Inside a prosthetic knee a control board needs a cover against dirt and stray leads; take the board's component face as zero height, x across from its middle and y up from the knee axis, so that the board spans x ±17.5 and y −40 to 11 mm. M2.5 countersunk screws pass through it at y 3 and y −26, both at x 0, and the lower one also holds a metal stop whose underside lies 5.2 mm above the board and touches only a strip 4.6 mm wide round that screw. Plugs up to 3.5 mm high leave over 30 mm of the lower edge and over 8.5 mm of both sides, centred at y −14, a light shines out at the upper edge at x −8, and 1,500 covers are needed a year.

This is a shallow lid whose height is set by the stop: 5.2 mm, with a roof of 1.2 mm and 4 mm of room beneath. PC-ABS, injection moulded, gives thin walls and all the openings in one shot.

The walls stand partly on the board, 0.5 mm in from its edge, and reach 0.7 mm past it, so they take almost no component area. Two posts, 5 mm wide at the board and 5.8 mm at the roof, carry the screws' clamping force straight down. The upper hole is countersunk in the lid. The lower one is plain, because that screw's head sits in the stop.

Windows 4 mm high open the lower edge, both sides and the spot by the light. Their flanks lean 4°, so the core shuts against the cavity there and no slides are needed. The outer walls have 1° of draft.

The part in CadQuery (millimetres):

```python
"""Board cover."""

import cadquery as cq

SHUT_OFF = 4  # the open edges of mouldings lean so much, where cavity and core shut on each other
BOARD_SCREW_Z = (3, -26)
BOARD_W = 35
BOARD_TOP = 11
BOARD_END = -40
LID_H = 5.2
LID_WALL = 1.2
SIDE_PLUG_Z = -14
SIDE_PLUG_W = 9
LED_X = 8
SIDES = (1, -1)


def section(y, *corners):
    """A round piece about z at (0, y), through corners (diameter, z) of its half section."""
    return (
        cq.Workplane("XZ", origin=(0, y, 0))
        .polyline([(d / 2, z) for d, z in corners])
        .close()
        .revolve(360, (0, 0), (0, 1))
    )


def lid_body(wall=0):
    outline = (
        cq.Sketch()
        .rect(BOARD_W + 1.4 - 2 * wall, BOARD_TOP - BOARD_END + 1.4 - 2 * wall)
        .vertices()
        .fillet(2 - wall)
    )
    return (
        cq.Workplane("XY", origin=(0, (BOARD_TOP + BOARD_END) / 2, 0))
        .placeSketch(outline)
        .extrude(LID_H - wall, taper=1)
    )


def lid_wells():
    upper, lower = BOARD_SCREW_Z
    wells = section(upper, (0, 0), (2.7, 0), (2.8, LID_H - 1.35), (5.3, LID_H - 0.1), (5.3, LID_H), (0, LID_H))
    # the lower screw's head is in the flexion stop
    return wells.union(section(lower, (0, 0), (2.7, 0), (2.8, LID_H), (0, LID_H)))


def lid_windows():
    """Ways for the plugs and the light."""
    return (
        cq.Workplane("XY")
        .moveTo(-LED_X, BOARD_TOP)
        .rect(4, 4)
        .moveTo(0, BOARD_END)
        .rect(BOARD_W - 2.2, 4)
        .pushPoints([(side * BOARD_W / 2, SIDE_PLUG_Z) for side in SIDES])
        .rect(4, SIDE_PLUG_W + 0.4)
        .extrude(LID_H - LID_WALL, taper=SHUT_OFF)
    )


lid = lid_body().cut(lid_body(LID_WALL))
for z in BOARD_SCREW_Z:
    lid = lid.union(section(z, (0, 0), (5, 0), (5.8, LID_H - LID_WALL), (0, LID_H - LID_WALL)))

result = lid.cut(lid_wells()).cut(lid_windows())
```
